- Left half of a field machine's equipment floor.
- Datum: machine centre, x rearward, y right. The body is 2,930 × 2,200 mm with R45 corners; the other half starts at y = 0.
- Beams 50 mm wide lie below at x = ±1,375, -800, -198, 400, 900, and along y = -1,070. Between them a 20 mm girder meets the floor along y = -590, from x = -1,350 to 375.
- Welded on top: two legs of the arm's pedestal, 120 × 120 × 8 mm, at x = -800/-198, y = -10, across the joint with the other half; 50 mm corner posts at x = ±1,432, y = -1,050; a 60 × 30 mm door stile at x = -25, y = -1,061; a 4 mm kick plate, upright along the rear edge at x = 1,458, from y = 0 to -1,025. A leg's load swings by up to 43 kN.
- M10 feet, x by y: 160/1320 by -235/-965; -120/40 by -485/-955; -98/38 by -45/-355; -650/-350 by -135/-205/-435; 90/350 by -175; -1320/-940 by -175/-285/-555; -840/-760 by -155/-485; 478/1322 by -90; -1280/-950/-610/-280 by -619/-910.
- M6: -175 by -700; ±1080/±1300 by -1030.
- Bolts are turned from above, with no access below.
- Cable bushes, 60 mm: 700 by -182; -1260/-1180 by -232.
- Cooling air: 0.015 m² ahead of the front beam, y above -700.
- Heaviest unit: 390 kg on the first four feet.
- 100 a year.

With no access below, the floor itself must hold the threads. Plate of 10 mm gives an M10 bolt one diameter of thread, so all 40 M10 and five M6 holes are tapped straight through it in a jig. Thinner plate would need welded nuts. The M6 hole at x = -175 lies over the edge of a beam, which ends at x = -173, so an unbroken weld along that edge would run into its thread. That weld therefore stops 20 mm short of the hole on each side. The gap is over 600 mm from the pedestal's leg on that beam, so it takes nothing from the weld beside the leg.

Strength follows easily. One foot of the heaviest unit brings 390 × 9.81 / 4 = 960 N. Midway in the 548 mm between two beams, on a 300 mm strip held at both ends, that is 13 MPa. The pedestal's legs press harder, but they stand over beams. Half of a leg's 43 kN comes down on this half of the floor, through the 8 mm wall that crosses the 50 mm beam: 21,500 / (8 × 50) = 54 MPa. Mild steel S235 is enough, and it welds well to the beams.

The outline is cut flat, 2,920 × 1,095 mm. Its two outer corners have R30, which keeps them inside the body's. Three slots of 34 × 200 mm let in 0.02 m² of air. They lie in the strip between the front beam and the edge, where they weaken no span. The bush holes are cut with the outline.

The part in CadQuery (millimetres):

```python
"""Left floor."""

import cadquery as cq

SIDES = (1, -1)


def grid(xs, ys):
    return [(x, y) for x in xs for y in ys]


def both(size, middle=0):
    return (middle + size, middle - size)


def shift(points, at):
    return [(at[0] + x, at[1] + y) for x, y in points]


PLATFORM_Y, FLOOR_THICK = 1095, 10
BODY_X = 1465
DOOR_X = 1400
UNITS = {"High-voltage box": ([(220, 40)], (300, 400, 250)), "Buffer battery": ([(-30, -200)], (176, 280, 190)), "Converter": ([(-40, 160)], (160, 220, 110)), "Charger": ([(-40, -720)], (200, 440, 360)),
         "Track controller": ([(-500, -20), (-500, -320)], (340, 200, 130)), "Air receiver": ([(-500, 340)], (300, 300, 640)), "Compressor": ([(-500, 740)], (440, 320, 420)),
         "Hydraulic pack": ([(-1130, 60)], (420, 440, 620)), "Chiller": ([(-1130, 660)], (420, 560, 620)), "Inverter": ([(-1130, -420)], (420, 240, 500)),
         "Generator": ([(640, 682)], (1300, 560, 780)), "Traction battery": ([(740, -600)], (1200, 700, 420)), "Braking resistor": ([(-800, -320)], (120, 300, 100))}
TANK_AT = (900, 60)
TANK_SIZE = (800, 380)
PANEL_AT = (-780, -599)
CABINET_Y = -351
FLOOR_GLANDS = [(700, -182), (620, 300), (-1260, -232), (-1180, -232)]
FLOOR_HOLE = 60
AIR_SLOT, AIR_SLOTS = (34, 200), grid([-1428], [s * (130 + 220 * k) for k in range(3) for s in SIDES])
STRAP_X, ROPE_X, ANCHOR_Y = 100, 320, 1030  # a door's earth strap and check rope, from its hinged edge
EARTH_BOLTS = [(220, 305), (-80, 442), (-175, -700)]


def unit_feet(size):
    return grid(both(size[0] / 2 - 20), both(size[1] / 2 + 15))


TANK_FEET = grid(both(TANK_SIZE[0] / 2 + 22), both(TANK_SIZE[1] / 2 - 40))
CABINET_FEET = grid((*both(500), *both(170)), (CABINET_Y + 40, -20))
FLOOR_BOLTS = [p for spots, size in UNITS.values() for spot in spots for p in shift(unit_feet(size), spot)] + shift(TANK_FEET, TANK_AT) + shift(CABINET_FEET, PANEL_AT)
ANCHORS = EARTH_BOLTS + grid([*both(DOOR_X - STRAP_X), *both(DOOR_X - ROPE_X)], both(ANCHOR_Y))
side = -1


def on_side(points):
    return [p for p in points if p[1] * side > 0]


x = BODY_X - 5
air_slots = (
    cq.Workplane("XY")
    .pushPoints(on_side(AIR_SLOTS))
    .rect(*AIR_SLOT)
    .extrude(FLOOR_THICK)
    .edges("|Z")
    .fillet(12)
)

floor = (
    cq.Workplane("XY")
    .moveTo(0, PLATFORM_Y * side / 2)
    .rect(2 * x, PLATFORM_Y)
    .extrude(FLOOR_THICK)
    .edges("|Z and <Y")
    .fillet(30)
    .cut(air_slots)
    .faces(">Z")
    .workplane(origin=(0, 0, 0))
    .pushPoints(on_side(FLOOR_GLANDS))
    .hole(FLOOR_HOLE)
    .faces(">Z")
    .workplane(origin=(0, 0, 0))
    .pushPoints(on_side(FLOOR_BOLTS))
    .hole(10)
    .faces(">Z")
    .workplane(origin=(0, 0, 0))
    .pushPoints(on_side(ANCHORS))
    .hole(6)  # the weld along the beam's edge stops 20 mm short of the M6 hole at x = -175, on each side
)

result = floor
```
